A toy dinosaur's feet hide its wheels, and each foot wants a bold hexagonal cap on its outer side, like a big wheel nut. The cap's seat is a flat hexagonal recess, 34 mm across its corners and 0.6 mm deep, with a 4.1 mm hole in the middle through a wall 1.2 mm thick. The seat lies 97.9 mm from the robot's middle plane and the toy may be 205 mm wide, so the cap may stand out 4.6 mm at most. It is the first thing to hit furniture when the toy drives past. Two per toy make 200,000 a year.

Furniture will catch this cap, so its sides slope: the hexagon is 27 mm across its corners at the foot and draws in by 5 mm a side toward the top. A glancing knock then slides off. It is 4.5 mm high, only 0.1 mm inside the 4.6 mm allowed.

The 27 mm size leaves an even border in the 34 mm recess, and the recess shows the assembler how to turn the cap.

It is an ABS moulding, sprayed blue. The inside follows the outside, so roof and slopes are 1.6 to 1.9 mm thick and cool evenly.

The central peg is 3.9 mm thick for the 4.1 mm hole and reaches 3 mm, right through the wall. It is cored out too, because a solid peg could leave a sink mark in the face. A groove across the top, 0.4 mm deep, looks like a tool slot.

The peg is loose in its hole and only centres the cap. Glue holds the cap to the seat, on the 1.9 mm wide rim at its foot, which must stay free of paint.

The model, in CadQuery:

```python
"""Foot cap. Z = 0 is the floor of its seat, 97.9 mm from the robot's middle plane, and Z points outward."""

import math
import cadquery as cq

DRAFT = math.tan(math.radians(0.7))
PEG = 4
FOOT_CAP_D = 27
FOOT_CAP_H = 4.5


def across(inset):
    """The cap's diameter over corners with its flats drawn in by inset."""
    return FOOT_CAP_D - 2 * inset / math.cos(math.radians(30))


def post(d, z0, z1, slope=DRAFT):
    """A round boss or core pin, d across at z0, that grows toward z1."""
    high = abs(z1 - z0)
    return cq.Solid.makeCone(d / 2, d / 2 + slope * high, high, cq.Vector(0, 0, z0), cq.Vector(0, 0, z1 - z0))


def bar(length, width, radius):
    """The outline of a bar with round ends."""
    return cq.Sketch().rect(length, width).vertices().fillet(radius)


cap = (
    cq.Workplane("XY")
    .polygon(6, across(0))
    .workplane(offset=1.2)
    .polygon(6, across(0.1))
    .workplane(offset=FOOT_CAP_H - 1.2)
    .polygon(6, across(5))
    .loft(ruled=True)
)
hollow = (
    cq.Workplane("XY", origin=(0, 0, -1))
    .polygon(6, across(1.8))
    .workplane(offset=1.3)
    .polygon(6, across(1.9))
    .workplane(offset=FOOT_CAP_H - 1.9)
    .polygon(6, across(6))
    .loft(ruled=True)
)
slot_h = 1.4
grow = 0.25 * slot_h
slot = (
    cq.Workplane("XY", origin=(0, 0, FOOT_CAP_H - 0.4))
    .placeSketch(
        bar(12.8, 0.8, 0.35),
        bar(12.8 + 2 * grow, 0.8 + 2 * grow, 0.35 + grow).moved(cq.Location(cq.Vector(0, 0, slot_h))),
    )
    .loft(ruled=True)
)

result = (
    cap.cut(hollow)
    .union(cq.Workplane(obj=post(PEG - 0.1, -3, FOOT_CAP_H - 1)))
    .cut(cq.Workplane(obj=post(PEG - 2.2, FOOT_CAP_H - 1.8, -3)))
    .cut(slot)
)
```
